A 0.57 kg ducted quadcopter will bump walls at 1.5 m/s. This part takes the first of the blow along one side, and 6,000 are needed a year.

Origin: midway between the side's two rotors, on the bottom plate, +x outward, in mm. The top plate's underside is 25 above.

- Two ducts at (0, ±49.1), 80.3 outside at the foot and 80.8 near the top, are pushed in from above after this part is in place.
- Posts, 4 diameter, already stand at (0, ±93.1) and (38.1, ±27.1).
- The top plate's rims reach 47.5 from each rotor axis.
- A video unit inboard comes out to x = −43.5.
- Three leads from each motor run along the floor, inboard and 30° towards the middle, in a way 6 wide and 2.5 high.

Stay inside x = 62 and y = ±110. Both sides of the craft should use the same part.

The first contact should be soft and light, so I use solid EVA foam. Sheet 25 mm thick fills the space between the plates, which hold the part without glue. Our steel-rule dies don't take that thickness, so it is routed.

The outline is a figure of eight, 101 mm round each duct. It stands 3 mm beyond the top plate's rims and meets the wall first. Towards the video unit it is cut back to x = −43.15, which leaves a 3 mm web and clears the unit by 0.35 mm before the ducts go in. Their taper then pushes the web out by about 0.25 mm near the top and leaves 0.1 mm, less than routing holds in foam, so the web may touch the unit there and give way.

The bores are 80.3 mm, to hug the ducts' feet; the taper above stretches the foam by about 0.5 mm. A 1 mm bevel at the top guides each duct in. Slots 5.2 mm wide open from the bores to take the posts, with 4.5 mm of foam left outside them.

Two grooves in the underside pass the leads. The part is symmetrical end to end, so a half turn fits it to the other side.

The model, in build123d:

```python
"""Bumper."""

from math import cos, radians, sin, sqrt
from build123d import *

DIAGONAL = 159
TRACK = 125  # between the rotor axes, across
ROTOR_X = TRACK / 2
ROTOR_Y = sqrt(DIAGONAL**2 - TRACK**2) / 2
DUCT_TURN = 30  # a duct's outward line, from the cross axis
ROTORS = [(ROTOR_X, ROTOR_Y, DUCT_TURN), (-ROTOR_X, ROTOR_Y, 180 - DUCT_TURN), (-ROTOR_X, -ROTOR_Y, 180 + DUCT_TURN), (ROTOR_X, -ROTOR_Y, -DUCT_TURN)]
SPOKES = 3  # in the bottom plate under each rotor: one runs inboard, the others end at the posts
RIM_ANGLES = (-180 / SPOKES, 180 / SPOKES)
RIM_R = 44  # in the middle of the top plate's ring
RIM_POST_D = 4  # in the foam
POST_L = 25  # the gap between the plates
BORE = 78
WALL = 1.15
LEAD_WAY_W = 6  # for a motor's three leads, on the inboard spoke
LEAD_WAY_H = 2.5
BUMPER_D = 101
BUMPER_BORE = BORE + 2 * WALL  # the size of the duct's foot; the taper above it stretches the foam by up to 0.5
BUMPER_WAIST_R = 5
BAY_WEB = 3  # the loop is thinned beside the bay, for a video unit 38 wide
BAY_ARC_R = 200
BUMPER_CORNER_R = 3
BUMPER_LEAD = 1  # for the duct's foot
POST_SLOT_W = 5.2  # open to the bore; its end lies against the post


def polar(r, angle):
    return Vector(r * cos(radians(angle)), r * sin(radians(angle)))


def waist_offset(diameter, radius):
    """From the line of a side's rotors to the centre of the blend between its two rounds."""
    return sqrt((diameter / 2 + radius) ** 2 - ROTOR_Y**2)


def bumper_outline():
    """A figure of eight round the two ducts of a side; the bay lies toward -x."""
    waist = waist_offset(BUMPER_D, BUMPER_WAIST_R)
    with BuildSketch() as lobe:
        Circle(BUMPER_D / 2)
        with Locations((BAY_ARC_R - BUMPER_BORE / 2 - BAY_WEB, 0)):
            Circle(BAY_ARC_R, mode=Mode.INTERSECT)
    with BuildSketch() as outline:
        Polygon((waist, 0), (0, ROTOR_Y), (-waist, 0), (0, -ROTOR_Y), align=None)
        with Locations((waist, 0), (-waist, 0)):
            Circle(BUMPER_WAIST_R, mode=Mode.SUBTRACT)
        with Locations((0, ROTOR_Y), (0, -ROTOR_Y)):
            add(lobe.sketch)
        fillet(outline.vertices().filter_by(lambda v: v.X < -BORE / 2), BUMPER_CORNER_R)
    return outline.sketch


def bumper_lobes():
    return [Location((0, y), turn) for x, y, turn in ROTORS if x > 0]


def bumper_bore():
    """The room in a lobe for its duct and its two posts."""
    with BuildSketch() as bore:
        Circle(BUMPER_BORE / 2)
        with Locations([Location(polar(RIM_R + RIM_POST_D / 2 - POST_SLOT_W, a), a) for a in RIM_ANGLES]):
            SlotOverall(2 * POST_SLOT_W, POST_SLOT_W)
    return bore.sketch


with BuildPart() as bumper:
    with BuildSketch():
        add(bumper_outline())
        with Locations(bumper_lobes()):
            add(bumper_bore(), mode=Mode.SUBTRACT)
    extrude(amount=POST_L)
    with Locations([Pos(Z=POST_L) * lobe for lobe in bumper_lobes()]):
        Cone(BUMPER_BORE / 2 - BUMPER_LEAD, BUMPER_BORE / 2 + BUMPER_LEAD, 2 * BUMPER_LEAD, align=(Align.CENTER, Align.CENTER, Align.MAX), mode=Mode.SUBTRACT)
    for lobe in bumper_lobes():
        with BuildSketch(Plane(lobe * Plane.YZ.location)):
            Rectangle(LEAD_WAY_W, LEAD_WAY_H, align=(Align.CENTER, Align.MIN))
        extrude(amount=-BUMPER_D, mode=Mode.SUBTRACT)

result = bumper.part
```
